- Joins three small planets to the sun gear of the next stage. Datum z = 0 is the front face of the planets' bearings; +z points away from them.
- Planets on radius 9, 120° apart, 11.6 mm over the teeth. Only their bearings' inner rings, 4.3 mm outside, may be touched.
- Their 3 mm pins reach z = 2.5 and carry 125 N each at peak, acting at z = −2.
- The sun gear starts at z = 0.25: 12 teeth of module 0.5, pressure angle 25°, ground to 6.005 mm over the tops. It takes 3.4 N m, reversing, without play.
- A bearing's inner ring on that gear begins at z = 3.55.
- A slower plate turns beyond z = 3.05, with an 8.8 mm opening.
- Up to 416 rpm in grease. 3,000 a year.

Just 3.05 mm lies between the bearings and the slower plate, and the pins are held at one end only. The edge of a pin's seat sees about 220 MPa, from a 400 N mm moment over 2 mm of grip. That is too near the limit for a lasting press fit in aluminium, so the carrier is 42CrMo4.

It is a turned disc of 24 mm, 2.5 mm thick. Milling leaves three pads, 4.2 mm across and 0.25 mm high, so it touches the inner rings and nothing else. The pin holes are 2.98 mm for a press fit.

A 7.8 mm hub passes through the plate's opening and stops at the bearing. That lengthens the spline to 3.3 mm. The spline is broached to grip the sun's teeth on tops and flanks, which removes the play. Three 6 mm holes between the pins take out weight.

The model, in CadQuery:

```python
"""First carrier. Here z = 0 is the disc's face that the pads stand on, which is z = 0.25 in the brief."""

from math import acos, cos, degrees, pi, radians, sin, tan
import cadquery as cq

SEAT = 0.005  # interference of a bearing ring that shoulders hold as well
PRESS = 0.02  # interference of pins, hubs and splines
EDGE = 0.2
LENGTH = 56.5
CROSS_ROLLER = (35, 46, 5, 40.2)
SUN_BEARING = (6, 10, 2.5, 7.2)
PLANET_BEARING = (3, 7, 2, 4.3)
M2 = 0.5
ANGLE2 = 25
SUN2 = 12
FACE2 = 7
M1 = 0.4
SUN1 = 18
PLANET1 = 27
ORBIT1 = M1 * (SUN1 + PLANET1) / 2
PIN1_D = PLANET_BEARING[0]
PIN1_HEAD_D = 4.2
THIRDS = (0, 120, 240)
THINNING2 = 0.01
TOOTH_LEAD, WASHER_T, END_PLAY = 0.4, 0.15, 0.1
SIDE_ROOM = WASHER_T + END_PLAY
ROOM2 = FACE2 + 2 * SIDE_ROOM
RETAINER_T = 3
SHOULDER_T = 0.8
Z_RETAINER = LENGTH - RETAINER_T
Z_BEARING = Z_RETAINER - CROSS_ROLLER[2]
Z_FLANGE = Z_BEARING - SHOULDER_T
CARRIER2_T = 3
CARRIER1_D = 24
CARRIER1_T = 2.5
CARRIER1_HUB_D = 7.8
CARRIER_GAP = 0.3
CARRIER_HOLE_D, CARRIER_HOLE_R, CARRIER_HOLE_ANGLES = 6, 7.6, (60, 180, 300)
Z_STAGE2 = Z_FLANGE - ROOM2
Z_CARRIER2 = Z_STAGE2 - CARRIER2_T
Z_CARRIER1 = Z_CARRIER2 - CARRIER_GAP - CARRIER1_T


def polar(radius, angle):
    return radius * cos(radians(angle)), radius * sin(radians(angle))


def around(radius, angles):
    return [polar(radius, angle) for angle in angles]


def spaced(count):
    return [360 * k / count for k in range(count)]


def chamfered(corners):
    """The points (radius, z) of a turned outline, with its chamfers."""
    points = [cq.Vector(corner[0] / 2, corner[1]) for corner in corners]
    outline = []
    for k, (corner, point) in enumerate(zip(corners, points)):
        neighbours = (points[k - 1], points[(k + 1) % len(points)])
        outline += [point + (other - point).normalized() * corner[2] for other in neighbours] if len(corner) > 2 else [point]
    return [(point.x, point.y) for point in outline]


def gear_outline(module, teeth, pressure_angle, thinning, tip, root):
    """Involute teeth, the first one on +x. The root lies inside the base circle."""
    pitch_r = module * teeth / 2
    base_r = pitch_r * cos(radians(pressure_angle))
    tip_r = tip / 2
    root_r = root / 2

    def involute(radius):
        roll = acos(min(1, base_r / radius))
        return tan(roll) - roll

    def half(radius):
        return degrees((pi * module / 2 - thinning) / (2 * pitch_r) + involute(pitch_r) - involute(radius))

    radii = [base_r + (tip_r - base_r) * (k / 4) ** 1.5 for k in range(5)]
    step, foot = 360 / teeth, half(base_r)
    gear = cq.Workplane("XY").moveTo(*polar(root_r, -foot))
    for angle in spaced(teeth):
        rising = [polar(r, angle - half(r)) for r in radii]
        falling = [polar(r, angle + half(r)) for r in reversed(radii)]
        gear = (
            gear.lineTo(*rising[0])
            .spline(rising[1:], includeCurrent=True)
            .threePointArc(polar(tip_r, angle), falling[0])
            .spline(falling[1:], includeCurrent=True)
            .lineTo(*polar(root_r, angle + foot))
            .threePointArc(polar(root_r, angle + step / 2), polar(root_r, angle + step - foot))
        )
    return gear.close()


def spline_hole(module, teeth, pressure_angle, thinning, stub):
    """The hole for a sun's ground-down teeth: it grips their tops and flanks."""
    return gear_outline(module, teeth, pressure_angle, thinning + PRESS / 2, stub - PRESS, spline_bore(module, teeth))


def spline_bore(module, teeth):
    return round(module * (teeth - 2), 1)


SUN2_START = Z_STAGE2 - Z_CARRIER1
CARRIER1_L = SUN2_START - SUN_BEARING[2]  # its hub stops at the sun bearing's inner ring
CARRIER1_PROFILE = [(spline_bore(M2, SUN2), -SIDE_ROOM), (CARRIER1_D, -SIDE_ROOM, SIDE_ROOM + EDGE), (CARRIER1_D, CARRIER1_T, EDGE), (CARRIER1_HUB_D, CARRIER1_T),
                    (CARRIER1_HUB_D, CARRIER1_L, EDGE), (spline_bore(M2, SUN2), CARRIER1_L, TOOTH_LEAD)]
PIN1_HOLE_D = PIN1_D - PRESS


def carrier_spline():
    return spline_hole(M2, SUN2, ANGLE2, THINNING2, SUN_BEARING[0] + SEAT)


# leaves a pad for each planet's inner rings
pad_relief = (
    cq.Workplane("XY")
    .circle(CARRIER1_D)
    .pushPoints(around(ORBIT1, THIRDS))
    .circle(PIN1_HEAD_D / 2)
    .extrude(-SIDE_ROOM)
)

# looks up at the pads from below
underside = cq.Workplane(cq.Plane(origin=(0, 0, -SIDE_ROOM), xDir=(1, 0, 0), normal=(0, 0, -1)))

carrier = (
    cq.Workplane("XZ")
    .polyline(chamfered(CARRIER1_PROFILE))
    .close()
    .revolve(360, (0, 0, 0), (0, 1, 0))
    .cut(pad_relief)
    .cut(carrier_spline().extrude(CARRIER1_L))
    .copyWorkplane(underside)
    .pushPoints(around(ORBIT1, THIRDS))
    .cskHole(PIN1_HOLE_D, PIN1_D + 2 * EDGE, 90)
    .pushPoints(around(CARRIER_HOLE_R, CARRIER_HOLE_ANGLES))
    .hole(CARRIER_HOLE_D)
)

result = carrier
```
